A soft pad ends the return stroke of an air cylinder. It sits in a pocket in the moving plate and meets a fixed steel anvil. Datum: the pocket's floor.

1. Pocket: 11 mm diameter, 6.2 mm deep, with an undercut of 11.8 mm diameter from the floor up to 1.1 mm. A 2.5 mm hole in the floor's centre is there to push the pad out.
2. Anvil: flat, 10 mm across, centred. First contact must be 4 mm above the floor.
3. Each stop: 0.08 J, with 80 N of air force still pulling.
4. It may give 0.7 mm at most, since back-up stops touch at 0.8 mm. The anvil's screw bears 500 N.
5. It must hold itself in place, and be changed without tools other than a pin.
6. 0 to 60 °C; 5,000 a year.

The whole return blow lands here, so the pad is a solid disc nearly as wide as the anvil, 9.5 mm, and 4 mm thick. In 95 Shore A polyurethane, taken at 45 MPa, that is 45 x 70.9 / 4 = 800 N/mm. At room temperature it gives 0.56 mm at about 450 N, inside both limits. A grade half as stiff would reach the back-up stops, and one half as stiff again would exceed the screw's 500 N. The modulus is an estimate to be tested.

Cold sets both the grade and the width. The two limits hold only between 560 and 1,060 N/mm. At 0 °C an ordinary polyurethane can be half as stiff again: a disc as wide as the anvil would then have 1,320 N/mm and a blow of about 550 N, and this one would still exceed the screw's 500 N. So the pad is moulded in a PPDI-based polyurethane, a type used for seals, whose stiffness changes little with temperature. I allow it a quarter either way from 0 to 60 °C. A 10 mm disc would then reach 1,100 N/mm, still too stiff; at 9.5 mm the pad stays between 600 and 1,000 N/mm:

- 0 °C: 80 + √(80² + 2 x 80 x 1,000) = 490 N, under 500 N.
- 60 °C: (80 + √(80² + 2 x 80 x 600)) / 600 = 0.67 mm, under 0.7 mm.

Both margins are small and the quarter is an allowance, so the chosen grade must be tested in the pocket at 0 and 60 °C, and stay between 560 and 1,060 N/mm.

Squeezed by 14%, the disc swells to about 10.2 mm on average. The 11 mm pocket leaves room for that, and for the waist, which can reach about 10.9 mm at 60 °C if both faces grip; a disc that filled the pocket could not bulge and would act almost solid.

A rim, 11.7 mm across and 1 mm thick, snaps into the undercut, so no adhesive is needed. The pad is injection-moulded, and its gate scar can sit over the floor's centre hole, where it does not tilt the disc.

CAD program (build123d, mm):

```python
"""Stop pad. Its rim snaps into the moving plate; its body has room to bulge."""

from build123d import *

PAD_D, PAD_T, PAD_RIM, PAD_RIM_T = 9.5, 4, 11.7, 1  # in PPDI polyurethane, 95 Shore A, the rated blow squeezes it by 14%, at 6 MPa
UP = (Align.CENTER, Align.CENTER, Align.MIN)

with BuildPart() as pad:
    Cylinder(PAD_D / 2, PAD_T, align=UP)
    Cylinder(PAD_RIM / 2, PAD_RIM_T, align=UP)

result = pad.part
```
